The steel bumper along each flank of a combat robot is a box tube, 50.8 mm high and 38.1 mm deep with 1.2 mm walls and corners rounded to 3 mm. Its rear end is cut away at a slant so that opponents slide off. The cut leaves the tube open along the slant, and this part closes that opening. The cut ends 4 mm from the tube's face on the robot's side, so a slot 2.8 mm wide stays open at the very end of the tube.

- The slanting cut is 144.1 mm long, at 13.7° to the tube, and 50.8 mm wide.
- The part is welded to the cut edges of the tube.
- It meets scrapes and glancing blows. Dents are acceptable, but an edge that catches an opponent or cuts a hand is not.
- The tube's full section, further forward, takes the heavy side pushes.
- Mass should be kept low.
- There are two bumpers on the one robot made each year.

A flat cover is all the slant needs, so this is a plain rectangle of 1.52 mm S235. It welds readily to the tube's 1.2 mm walls, since the two are nearly equal in thickness. It weighs about 84 g, and a heavier plate would buy only fewer dents, which the brief allows.

The width is the tube's own 50.8 mm, so the cap is flush above and below for most of its length. Over its last 7.7 mm at the front, though, the cut runs into the tube's rounded corners, and the cap's square corners overhang them by up to 0.6 mm.

The length is 139.1 mm, 5 mm short of the cut. At 13.7° the cut leaves the 1.2 mm outer wall as a sloping land 1.2 / sin 13.7° = 5.1 mm long. The cap stops at the inner edge of this land, which leaves room for the weld bead. Since the cap lies on top of the cut, its front edge stands 1.52 × cos 13.7° − 5 × sin 13.7° = 0.3 mm proud of the tube's outer face.

Left so, that edge and the two overhanging corners would catch an opponent that slides back along the bumper. The land is therefore filled with weld, and then bead, edge and corners are ground flush with the tube's outer face and its 3 mm rounding. Between the rounded corners this leaves 5 × sin 13.7° = 1.2 mm of the cap at its front edge, as much as the tube's wall.

Laser-cut edges are sharp, and this piece is small enough to tumble, so that is how they are broken before welding.

The model, in build123d:

```python
"""Rear bar cap. After welding, its front edge and corners are ground flush with the tube."""

from math import dist
from build123d import *

SHEET = 1.52
BAR_W = 38.1
BAR_H = 50.8
BAR_X = (-436, 400)
BAR_FULL_X = (-296, 241)
BAR_TOE = 4
BAR_CAP_GAP = 5
BAR_FACE = BAR_W / 2
BAR_TOE_Z = BAR_TOE - BAR_W / 2
BAR_REAR_TAPER = [(BAR_X[0], BAR_TOE_Z), (BAR_FULL_X[0], BAR_FACE)]

with BuildPart() as part:
    Box(dist(*BAR_REAR_TAPER) - BAR_CAP_GAP, BAR_H, SHEET, align=(Align.MIN, Align.CENTER, Align.MIN))

result = part.part
```
